- Last gear and output shaft of a small servo; it also turns the position sensor.
- Datum: the shaft's lower end, z up.
- Bearings: bore 6 at z 0 to 3; bore 6.35 at z 14.3 to 17.5.
- Driving pinion: 12 teeth, module 0.5, 25°, shift +0.3, centres 11.1 mm, z 6.25 to 11.6. Reduction 2.67:1.
- On the pinion's axis also turn wheels of 15.0 mm (z 3.35 to 4.35) and 14.8 mm (z 11.6 to 13.9).
- The housing is 17.6 mm wide inside.
- Horn: 25-tooth spline of 5.9 mm over the top 3.7 mm, tip at z 24, held by an M3 screw.
- A sensor coupling is pressed in from below: 4.46 mm plug at z 4.0 to 4.8, then a 2.56 mm square key to z 7.0.
- Stall: 1.47 N m, with 98 N sideways at the tip.
- 50,000 a year, greased, indoors.

Torque enters at the teeth and leaves at the spline, so wheel and shaft are one piece. Cold heading C260 brass upsets the wheel as a collar on the wire, and hardens it to a yield of about 400 MPa. Turning, hobbing and spline shaping follow.

- 32 teeth measure 16.9 mm across, which the housing just takes. The tooth force is 1,470 / 8 = 184 N. On a 4.9 mm face, 184 / (4.9 × 0.5) = 75 MPa, times about 3 for form and notch, gives 230 MPa.
- The neck under the spline is 5.2 mm around the M3 thread. Stall shears it at about 60 MPa.
- Journals of 5.99 and 6.34 mm slide into the bearings. The upper shoulder stops 0.15 mm short of its bearing, as end play.
- Shoulders of 6.7 and 7 mm clear the two neighbouring wheels by about 0.2 mm.
- The coupling's bore is 4.4 mm, ending in a broached 2.5 mm square. A drilled hole beyond it takes the chips.

The part in CadQuery (millimetres):

```python
"""Output gear."""

from math import acos, cos, pi, radians, sin, tan
import cadquery as cq

LEAD_IN = 0.3


class Gear:
    def __init__(self, module, teeth, shift, face, angle=20, backlash=0.02):
        self.module = module
        self.teeth = teeth
        self.shift = shift
        self.face = face
        self.angle = angle
        self.backlash = backlash  # taken off this gear's teeth

    @property
    def pitch_r(self):
        return self.module * self.teeth / 2

    @property
    def tip_r(self):
        return self.pitch_r + self.module * (1 + self.shift)

    @property
    def root_r(self):
        return self.pitch_r - self.module * (1.25 - self.shift)

    @property
    def base_r(self):
        return self.pitch_r * cos(radians(self.angle))

    def half_angle(self, r):
        """Half a tooth's thickness at a radius, in radians."""
        alpha, roll = radians(self.angle), acos(min(self.base_r / r, 1))
        thickness = self.module * (pi / 2 + 2 * self.shift * tan(alpha)) - self.backlash
        return thickness / (2 * self.pitch_r) + tan(alpha) - alpha - (tan(roll) - roll)


OUTPUT_WHEEL = Gear(0.5, 32, -0.1, 4.9, 25, 0.01)
BREAK = 0.1
OUTPUT_L, WHEEL_Z, SHOULDER_Z = 24, 6.3, 14.15
SPLINE_TEETH, SPLINE_D, SPLINE_ROOT_D, SPLINE_L, SPLINE_LAND, SPLINE_FLOOR = 25, 5.9, 5.3, 3.7, 0.2, 0.08  # 25T servo spline
SPLINE_CHAMFER, NECK_D, NECK_R = 0.6, 5.2, 0.5  # the teeth run out into a cove, which flares to the collar
HORN_THREAD, HORN_PITCH, HORN_DEPTH, HORN_DRILL_DEPTH, HORN_SINK_D = 3, 0.5, 6, 7.5, 3.9  # M3 horn screw
DRILL_ANGLE = 118
UPPER_BEARING = (6.35, 12.7, 3.175)  # R188, open; 260 N, of 440 N static
LOWER_BEARING = (6, 10, 3)
SLIP = 0.01
UPPER_SHOULDER_D, LOWER_SHOULDER_D = 7, 6.7  # they clear the 14.8 and 15.0 mm wheels on the pinion's axis
COUPLING_D = 4.4
PLUG_L = 0.8
JAW_L = 4
KEY_W = 2.5
KEY_TURN = 45
KEY_Z = JAW_L + PLUG_L
KEY_SOCKET_L, KEY_DRILL_D, KEY_DRILL_DEPTH = 2.5, 2.6, 8.3  # the drill goes on past the broach, as room for chips


def level(z):
    return cq.Workplane("XY", origin=(0, 0, z))


def polar(r, angle):
    return r * cos(angle), r * sin(angle)


def toothed(plane, gear):
    """An involute outline with a tooth on +x."""
    tip_r, foot_r = gear.tip_r, max(gear.base_r, gear.root_r + 0.4 * gear.module)
    radii = [foot_r + (tip_r - foot_r) * (k / 4) ** 1.5 for k in range(5)]
    pitch, foot, tip = 2 * pi / gear.teeth, gear.half_angle(foot_r), gear.half_angle(tip_r)
    outline = plane.moveTo(*polar(foot_r, -foot))
    for k in range(gear.teeth):
        mid = k * pitch
        outline = (
            outline
            .spline([polar(r, mid - gear.half_angle(r)) for r in radii[1:]], includeCurrent=True)
            .threePointArc(polar(tip_r, mid), polar(tip_r, mid + tip))
            .spline([polar(r, mid + gear.half_angle(r)) for r in reversed(radii[:-1])], includeCurrent=True)
            .threePointArc(polar(gear.root_r, mid + pitch / 2), polar(foot_r, mid + pitch - foot))
        )
    return outline.close()


def turned(points):
    """A turned piece, from (radius, height) points."""
    return cq.Workplane("XZ").polyline(points).close().revolve(360, (0, 0, 0), (0, 1, 0))


def serration():
    """The corners of the spline's section."""
    tip_r, root_r, pitch = SPLINE_D / 2, SPLINE_ROOT_D / 2, 2 * pi / SPLINE_TEETH
    land, floor = SPLINE_LAND / SPLINE_D, SPLINE_FLOOR / SPLINE_ROOT_D
    tooth = [(tip_r, -land), (tip_r, land), (root_r, pitch / 2 - floor), (root_r, pitch / 2 + floor)]
    return [polar(r, k * pitch + angle) for k in range(SPLINE_TEETH) for r, angle in tooth]


def pocket(diameter, depth):
    """A blind hole along +z, with a lead-in at its mouth."""
    r = diameter / 2
    return turned([(0, 0), (r + LEAD_IN / 2, 0), (r, LEAD_IN), (r, depth), (0, depth)])


def upper_shaft():
    """The output shaft's outside as (radius, height), from the wheel to the tip."""
    shoulder_r, journal_r, spline_r, neck_z = UPPER_SHOULDER_D / 2, (UPPER_BEARING[0] - SLIP) / 2, SPLINE_D / 2, OUTPUT_L - SPLINE_L
    return [(shoulder_r, WHEEL_Z + OUTPUT_WHEEL.face), (shoulder_r, SHOULDER_Z), (journal_r, SHOULDER_Z),
            (journal_r, neck_z - NECK_R - BREAK), (spline_r, neck_z - NECK_R + BREAK),
            (spline_r, OUTPUT_L - SPLINE_CHAMFER), (spline_r - SPLINE_CHAMFER, OUTPUT_L)]


def lower_shaft():
    """The same, from the lower end to the wheel."""
    (bore, _, width), shoulder_r = LOWER_BEARING, LOWER_SHOULDER_D / 2
    journal_r = (bore - SLIP) / 2
    return [(journal_r - 2 * BREAK, 0), (journal_r, LEAD_IN), (journal_r, width), (shoulder_r, width), (shoulder_r, WHEEL_Z)]


part = turned([(0, 0), *lower_shaft(), *upper_shaft(), (0, OUTPUT_L)])
part = part.union(toothed(level(WHEEL_Z), OUTPUT_WHEEL).extrude(OUTPUT_WHEEL.face))

# Spline, and the cove at its foot
cove = (
    cq.Workplane("XZ")
    .moveTo(NECK_D / 2 + NECK_R, OUTPUT_L - SPLINE_L)
    .circle(NECK_R)
    .revolve(360, (0, 0, 0), (0, 1, 0))
)
gaps = level(OUTPUT_L).circle(UPPER_SHOULDER_D / 2).polyline(serration()).close().extrude(-SPLINE_L)
part = part.cut(cove).cut(gaps)

# Thread of the horn screw
thread_r, drill_r, sink_r = HORN_THREAD / 2, (HORN_THREAD - HORN_PITCH) / 2, HORN_SINK_D / 2
drill_z = OUTPUT_L - HORN_DRILL_DEPTH
part = part.cut(turned([
    (0, OUTPUT_L), (sink_r, OUTPUT_L), (thread_r, OUTPUT_L - (sink_r - thread_r)),
    (thread_r, OUTPUT_L - HORN_DEPTH), (drill_r, OUTPUT_L - HORN_DEPTH),
    (drill_r, drill_z), (0, drill_z - drill_r / tan(radians(DRILL_ANGLE / 2))),
]))

# Seat of the sensor coupling, and the drilled and broached socket of its key
key_drill_r = KEY_DRILL_D / 2
key_drill = turned([
    (0, 0), (key_drill_r, 0), (key_drill_r, KEY_DRILL_DEPTH),
    (0, KEY_DRILL_DEPTH + key_drill_r / tan(radians(DRILL_ANGLE / 2))),
])
broach = level(KEY_Z).rect(KEY_W, KEY_W).extrude(KEY_SOCKET_L).rotate((0, 0, 0), (0, 0, 1), KEY_TURN)
part = part.cut(pocket(COUPLING_D, KEY_Z)).cut(key_drill).cut(broach)

result = part
```
